- A servo motor turns a robot's forearm through this gear. All distances run from the motor's flange face, along its shaft.
- Shaft: 14 mm, from a shoulder at 5 to its end at 30 mm. A 5 mm wide key stands 2 mm proud, from 10 to 28 mm; the end has an M5 thread.
- The driven wheel has 68 teeth of module 1.25, from 20 to 34 mm, on an axis 75 mm away.
- Motor and gear go in together through a 70 mm hole in a 12 mm plate.
- A casting wall lies at 41 mm.
- Peak torque 3.7 N m at up to 4,580 rpm, reversing, in grease.
- 500 a year are needed.

With 75 mm between axes and 68 teeth on the wheel, the pinion gets 120 - 68 = 52 teeth. Its tip circle is 67.5 mm, so it still passes the 70 mm hole and the motor can be changed as a unit.

A hub of 28 mm rests on the shaft's shoulder and carries the teeth out to the wheel. They run from 22 to 32 mm, inside the wheel's width by 2 mm at each end. The gear ends 2 mm beyond the shaft, so a washer under the M5 screw pulls on the gear and not on the shaft. Washer and head end at 39 mm, short of the wall.

The bore is ground to 14.02 mm and has a broached keyway 2.3 mm deep. Case-hardened 16MnCr5 with ground flanks suits the speed; the tooth force is only about 114 N.

The part in CadQuery (millimetres):

```python
"""J4 pinion."""

import math
import cadquery as cq

LEAD = 0.5  # lead-in chamfer
J4_BACKLASH = 0.05


def polar(radius, angle):
    return radius * math.cos(math.radians(angle)), radius * math.sin(math.radians(angle))


def gear_outline(sketch, module, teeth, backlash, turn=0):
    """Involute teeth of 20 degrees, the first one centred at the angle turn."""
    pitch = module * teeth / 2
    root, tip = pitch - 1.25 * module, pitch + module
    radii = [root, (root + tip) / 2, tip]
    for k in range(teeth):
        middle = turn + 360 * k / teeth
        up, down = ([polar(r, middle + way * half_tooth(module, teeth, backlash, r)) for r in radii] for way in (-1, 1))
        sketch = sketch.lineTo(*up[0]) if k else sketch.moveTo(*up[0])
        sketch = sketch.threePointArc(up[1], up[2]).lineTo(*down[2]).threePointArc(down[1], down[0])
    return sketch.close()


def half_tooth(module, teeth, backlash, radius):
    """Half the angle that a tooth takes up at this radius."""
    involute = lambda a: math.tan(a) - a
    pressure = math.acos(min(1, module * teeth / 2 * math.cos(math.radians(20)) / radius))
    return math.degrees((math.pi / 2 - backlash) / teeth + involute(math.radians(20)) - involute(pressure))


def cut_teeth(body, module, teeth, backlash, low, high):
    """The teeth are drawn at their finished size; they are hobbed with stock on their flanks, which a gear shop grinds off after hardening"""
    blank = cq.Workplane("XY").workplane(offset=low).circle(module * (teeth + 4) / 2)
    return body.cut(gear_outline(blank, module, teeth, backlash).extrude(high - low))


# The servo motor, 400 W
SERVO_80_PILOT_HEIGHT = 3
SERVO_80_SHAFT, SERVO_80_SHAFT_LENGTH = 14, 30
SERVO_80_KEY, SERVO_80_KEY_PROUD = 5, 2  # DIN 6885
J4_BACK = 208
J4_MODULE = 1.25
J4_PINION_TEETH = 52
J4_GEAR_X = 216
J4_PLATE = 12
J4_PINION_Z = J4_GEAR_X + 2 - J4_BACK + J4_PLATE
J4_PINION_TIP, J4_WASHER_Z = J4_MODULE * (J4_PINION_TEETH + 2), SERVO_80_SHAFT_LENGTH + 2
J4_HUB, J4_HUB_Z = 28, SERVO_80_PILOT_HEIGHT + 2

hub = (
    cq.Workplane("XY")
    .workplane(offset=J4_HUB_Z)
    .circle(J4_HUB / 2)
    .extrude(J4_PINION_Z - J4_HUB_Z)
    .faces("<Z")
    .edges()
    .chamfer(LEAD)
)

pinion = (
    cq.Workplane("XY")
    .workplane(offset=J4_PINION_Z)
    .circle(J4_PINION_TIP / 2)
    .extrude(J4_WASHER_Z - J4_PINION_Z)
    .edges("%CIRCLE")
    .chamfer(LEAD)
    .union(hub)
    .faces(">Z")
    .workplane(origin=(0, 0, J4_WASHER_Z))
    .hole(SERVO_80_SHAFT + 0.02)
    .edges(cq.selectors.RadiusNthSelector(0))
    .chamfer(LEAD)
)

keyway = cq.Workplane("XY").box(
    SERVO_80_SHAFT / 2 + SERVO_80_KEY_PROUD + 0.3,
    SERVO_80_KEY + 0.02,
    J4_WASHER_Z + 1,
    centered=(False, True, False),
)
pinion = pinion.cut(keyway)
pinion = cut_teeth(pinion, J4_MODULE, J4_PINION_TEETH, J4_BACKLASH, J4_PINION_Z, J4_WASHER_Z)

result = pinion
```
